On top of a plastic centrifuge rotor, this part clamps the rotor body to its metal hub and keeps the body centred on it. That must hold at 6,000 rpm and after autoclaving at 121 °C, although polypropylene then grows more than metal. Datum: rotor axis, z = 0 on the top of the body's web, in mm.
- Rotor body: a round spigot, 64.08 in diameter, stands 5 high with its top at z 0. The channel round it is open to radius 42.6.
- Hub: ends in a boss 37.98 in diameter with its top at z 2 and a 13 bore.
- Three M4 screws on radius 26 run down through the web into the hub.
- An M8 stud ends at z 15. Its nut has a collar 18 across and presses with 3,100 N.
- Tube caps come in to radius 37 at z 22, and to 43 at z 12.6.
- Yearly quantity: 2,000.

Speed and heat both make the plastic body grow. On a metal core alone it would loosen, so this cap holds it from outside: a skirt with a 64 mm bore reaches 4.5 mm down over the 64.08 mm spigot. Growth then tightens the fit. The skirt is 3 mm thick and stops 0.5 mm above the channel's floor, so the cap lands on the web and not on its skirt. A 0.5 mm chamfer leads it on.

The cap would lose this fit if it were autoclaved on the body. From 20 to 121 °C the spigot would outgrow the skirt by about 0.8 mm, ten times its 0.08 mm of press. Hot polypropylene yields to that and cools smaller, which can leave the skirt up to 0.8 mm loose. So the cap comes off before autoclaving and is screwed back on the cold body. Its top is laser-marked "TAKE THIS CAP OFF BEFORE AUTOCLAVING" in 3 mm letters between the nut and the screws, and the rotor's instructions must give the steps. Once the screws are out, a 12 mm rod through the hub's 13 mm bore pushes it off.

Without the screws, only a press of 0.08 mm holds the hub in the body, and at 121 °C the body's 38 mm bore outgrows the hub by about 0.5 mm. So the body goes into the autoclave upside down: the hub's flange then rests on the web, and the hub can't drop out.

A second recess, 38 mm wide and 2 mm deep, fits the hub's boss with 0.02 mm of play. Both recesses are bored in one chucking, so the body's centre follows the hub's.

The cap is turned from aluminium 6061-T6 and anodised. Its top is 3 mm thick over the hub, which backs it from radius 6.5 outward. The nut's collar reaches radius 9, so its 3,100 N goes straight into the hub and not into plastic. The rest of the top is 5 mm thick.

At 70 mm across and 5 mm above the web it stays well inside the tube caps.

CAD program (FreeCAD, mm):

```python
"""Hub cap. The brief's z 0, the top of the web, is z 192 here (Z_WELL)."""

import FreeCAD as App
import Part
from FreeCAD import Vector
import math

Z_WELL = 192
HUB_D = 38
Z_HUB_TOP = 194
Z_NUT = 197
SPIGOT_D = 64
Z_CHANNEL = 187
HUB_CAP_D = 70
HUB_SCREWS = [Vector(26 * math.cos(math.radians(a)), 26 * math.sin(math.radians(a)), 0) for a in (90, 210, 330)]
HUB_SCREW_HOLES = {"cap": 4.5, "rotor": 5}


def turned(*points):
    """A solid of revolution about z from (r, z) corners."""
    corners = [Vector(r, 0, z) for r, z in points]
    face = Part.Face(Part.makePolygon(corners + corners[:1]))
    return face.revolve(Vector(0, 0, 0), Vector(0, 0, 1), 360)


def hub_cap_profile():
    """From the skirt's end over the top, and back down the inside."""
    r, skirt, low = HUB_CAP_D / 2, SPIGOT_D / 2, Z_CHANNEL + 0.5
    return [(r, low), (r, Z_NUT - 1), (r - 1, Z_NUT), (4.5, Z_NUT), (4.5, Z_HUB_TOP), (HUB_D / 2, Z_HUB_TOP), (HUB_D / 2, Z_WELL), (skirt, Z_WELL), (skirt, low + 0.5), (skirt + 0.5, low)]


# Clamps the rotor to the hub's flange. Its skirt centres the rotor from outside, so that speed and heat tighten the fit
# Laser-marked on top after anodising: TAKE THIS CAP OFF BEFORE AUTOCLAVING. At 121 °C the rotor would yield in the skirt and cool loose
cap = turned(*hub_cap_profile())
for screw in HUB_SCREWS:
    cap = cap.cut(Part.makeCylinder(HUB_SCREW_HOLES["cap"] / 2, Z_NUT - Z_WELL + 2, screw + Vector(0, 0, Z_WELL - 1)))

result = cap
Part.show(result)
```
